The lowest tube of a telescopic ladder's stile stands in a rubber foot and guides the next tube, 56 mm in diameter. Heights are from its top edge; "inner" faces the rungs.

- Outside diameter 60 mm, length 493 mm.
- A 10 mm steel pin passes through the inner side at 12 mm and carries up to 1,210 N.
- A collar snaps on with 4.8 mm pegs, front and back, at 9.6 mm.
- A bracket is riveted to the inner side at 396 and 415 mm, with 4.8 mm rivets.
- The 56 mm tube has a sprung stop on its outer side. Its flat top must be caught at 104.5 mm.
- The foot has 15 mm nibs, inner and outer, 16 mm above the lower end.
- An end plug has a window a quarter turn from the inner side, 8.5 mm wide and 4.5 high, starting 2 mm above the tube's end, to hold it by.
- Fore-and-aft bending reaches 210 N·m. Used outdoors; low mass matters.
- 100,000 a year.

The tube must be light, stiff and smooth inside, so it is drawn 6061-T6, sawn, drilled in a jig and black anodised. A 1.2 mm wall leaves 0.8 mm a side round the 56 mm tube. Bending gives 210,000/3,195 = 66 MPa, and the pin bears with 1,210/(10 × 1.2) = 101 MPa; the alloy yields at about 240.

The stop is a bead pressed 0.55 mm into the bore on each side, square underneath. It catches the sprung stop and still clears the inner tube by 0.25 mm. The beads lie left and right, so the front and back walls stay plain there for the bending.

Holes are 10.4 mm for the pin, 5.6 for the pegs, 5 for the rivets and 16 for the nibs. A quarter turn from the inner side, a lug 8 mm wide is lanced from the wall and bent 20 degrees into the plug's window. It needs no extra fastener and can be bent back for repair.

The model, in FreeCAD:

```python
"""Base tube. A stile tube, hanging from its top edge. Beads and lug are formed as the stile is nested."""

from math import radians, tan
import FreeCAD as App
import Part
from FreeCAD import Vector

BOTTOM_Z = 189
RUNG_PITCH = 300
OVERTRAVEL = 1  # past the lock to the stop, so that every pin finds its hole
TUBE_D = 60
TUBE_WALL = 1.2
OVERLAP = 126  # of two locked tubes
BEAD_DEPTH, BEAD_LAND, BEAD_FLANK = 0.55, 2, 20
BEAD_OFFSET = 1.5  # each bead is an arc off the tube's centre, which runs out 50 degrees to either side
SEAT_Z = 24  # a tube's top edge above its rung's underside
RIVET_HOLE = 5
PEG_HOLE = 5.6
PEG_Z = 14.4
PIN_Z = 12
PIN_HOLE = 10.4
FLANGE_H = 6
PLUG_WALL = 2
LUG_L, LUG_W, LUG_ANGLE, FOOT_LUG_Z = 4.5, 8, 20, 2
SHOE_HOLE = 16
SHOE_Z = 16
SHOE_TOP = 4.5
STOP_Z = OVERTRAVEL - OVERLAP + SHOE_Z + SHOE_TOP  # the beads' square underside, from the top edge
GUSSET_RIVETS_Z = (-91, -72)
FOOT_FLOOR = 14

tube_length = BOTTOM_Z + RUNG_PITCH + SEAT_Z - FOOT_FLOOR - FLANGE_H

X = Vector(1, 0, 0)
Y = Vector(0, 1, 0)
Z = Vector(0, 0, 1)


def tube_body(inset):
    """A drawn tube's outside, or with its wall as the inset its bore."""
    r = TUBE_D / 2 - inset
    body = Part.makeCylinder(r, tube_length, Vector(0, 0, -tube_length))
    # a stop bead on each side, square underneath in the bore; front and back stay plain for the bending
    crest, out = r - BEAD_DEPTH + BEAD_OFFSET, 2 * BEAD_DEPTH
    profile = [
        (crest + out, 0),
        (crest + out, BEAD_LAND + out / tan(radians(BEAD_FLANK))),
        (crest, BEAD_LAND),
        (crest, TUBE_WALL - inset),
    ]
    for s in (-1, 1):
        # drawn on the side away from the bead, which keeps the seam out of it
        points = [Vector(s * (BEAD_OFFSET + x), 0, STOP_Z + z) for x, z in profile]
        face = Part.Face(Part.makePolygon(points + points[:1]))
        bead = face.revolve(Vector(s * BEAD_OFFSET, 0, STOP_Z), Z, 360)
        body = body.cut(bead)
    return body


tube = tube_body(0).cut(tube_body(TUBE_WALL))

# holes through both sides; +x faces the rungs
shoe_holes = Part.makeCylinder(SHOE_HOLE / 2, 2 * TUBE_D, Vector(-TUBE_D, 0, SHOE_Z - tube_length), X)
peg_holes = Part.makeCylinder(PEG_HOLE / 2, 2 * TUBE_D, Vector(0, -TUBE_D, PEG_Z - SEAT_Z), Y)

# holes in the inner side only
pin_hole = Part.makeCylinder(PIN_HOLE / 2, TUBE_D, Vector(0, 0, PIN_Z - SEAT_Z), X)
rivet_holes = [
    Part.makeCylinder(RIVET_HOLE / 2, TUBE_D, Vector(0, 0, z - RUNG_PITCH - SEAT_Z), X)
    for z in GUSSET_RIVETS_Z
]
for hole in [shoe_holes, peg_holes, pin_hole] + rivet_holes:
    tube = tube.cut(hole)

# a lanced lug is bent into the plug's window, and back for repair
# At the root of the lug that holds a plug.
lug_root = Vector(0, TUBE_D / 2, FOOT_LUG_Z - tube_length)
window_w, window_depth = LUG_W + 0.5, TUBE_WALL + 2 * PLUG_WALL
lug_window = Part.makeBox(
    window_w, window_depth, LUG_L, lug_root + Vector(-window_w / 2, -window_depth, 0)
)
lug = Part.makeBox(LUG_W, TUBE_WALL, LUG_L, lug_root + Vector(-LUG_W / 2, -TUBE_WALL, 0))
lug.rotate(lug_root, X, LUG_ANGLE)

result = tube.cut(lug_window).fuse(lug).removeSplitter()
Part.show(result)
```
